Wet gloves operate a laboratory shaker's control panel, and liquid must not pass through the panel's cut-outs. This layer lies between the steel panel and a printed overlay of 164 x 77 mm.

- From the overlay's centre, x right and y up: display window 45 x 23 at (-14.5, -11.5); three 4 mm lamps at y = 6, at x = -31, -14.5 and 2; a 17 mm key at (61, -13.5). All must be seen or pressed through the layer.
- The key moves 0.3 mm at about 2.6 N, in an 18 mm hole. At rest its crown is 0.05 mm below the layer.
- A rocker switch passes through at (-62, -8.5): cut-out 13 x 19.2, bezel 15 x 21.
- An encoder bush of 7 mm passes through at (41, 8.5), under a 31 mm knob.
- Wiped with water and 70% ethanol.
- 2,000 a year.

Seals round each lamp, window and key would be many small joints. One closed sheet over all of them has none, so only the rocker and the encoder bush get openings. The film is self-adhesive, or liquid would creep under its edges to the cut-outs. The clear acrylic adhesive, 0.05 mm thick, covers all its back except a 19 mm circle over the key, which must not stick to it. Film and adhesive together put 0.175 mm under the overlay, to be allowed for in the rocker's grip on the panel.

It must be clear, stand ethanol and flex at the key: PET, 0.125 mm thick. The key's hole is 18 mm across, so the film spans it freely and needs to give only 0.4 mm in the middle: the key's 0.3 mm of travel, the 0.05 mm above its crown and the adhesive's 0.05 mm.

The outline matches the overlay, 164 x 77 mm with 1 mm corners, so the two can be laminated edge to edge. The rocker's opening is 13.4 x 20.4 mm, which the bezel still covers by 0.8 mm at the sides and 0.3 mm at the ends. The bush gets an 8 mm hole, hidden by the knob. Neither opening seals by itself; that is left to the parts that pass through. The adhesive is a transfer tape, with the key's circle punched out before it is laminated to the film. A steel-rule die then cuts the outline and both openings through film and adhesive in one stroke.

The model, in OpenSCAD:

```openscad
// Face film. The membrane: closed over lamps, digits and key, which is pressed through it.
// The origin is 44.5 mm above the overlay's centre; x is right, y up, and z = 0 lies on the panel.

$fn = 96;

overlay = [164, 77];
overlay_y = -44.5;
overlay_r = 1;
film_t = 0.125;
adhesive_t = 0.05;  // on the film's back
rocker_at = [-62, -53];
rocker_cut = [13, 19.2];
knob_at = [41, -36];
foil_cut = rocker_cut + [0.4, 1.2];  // under the rocker's bezel
foil_hole = 8;  // under the knob
key_at = [61, -58];
key_free = 19;  // no adhesive here, or the key would stick

module foil_outline() {
    difference() {
        translate([0, overlay_y])
            offset(r = overlay_r)
                square(overlay - 2 * [overlay_r, overlay_r], center = true);
        translate(rocker_at)
            square(foil_cut, center = true);
        translate(knob_at)
            circle(d = foil_hole);
    }
}

difference() {
    linear_extrude(height = adhesive_t + film_t)
        foil_outline();
    translate([key_at[0], key_at[1], -1])
        cylinder(d = key_free, h = 1 + adhesive_t);
}
```
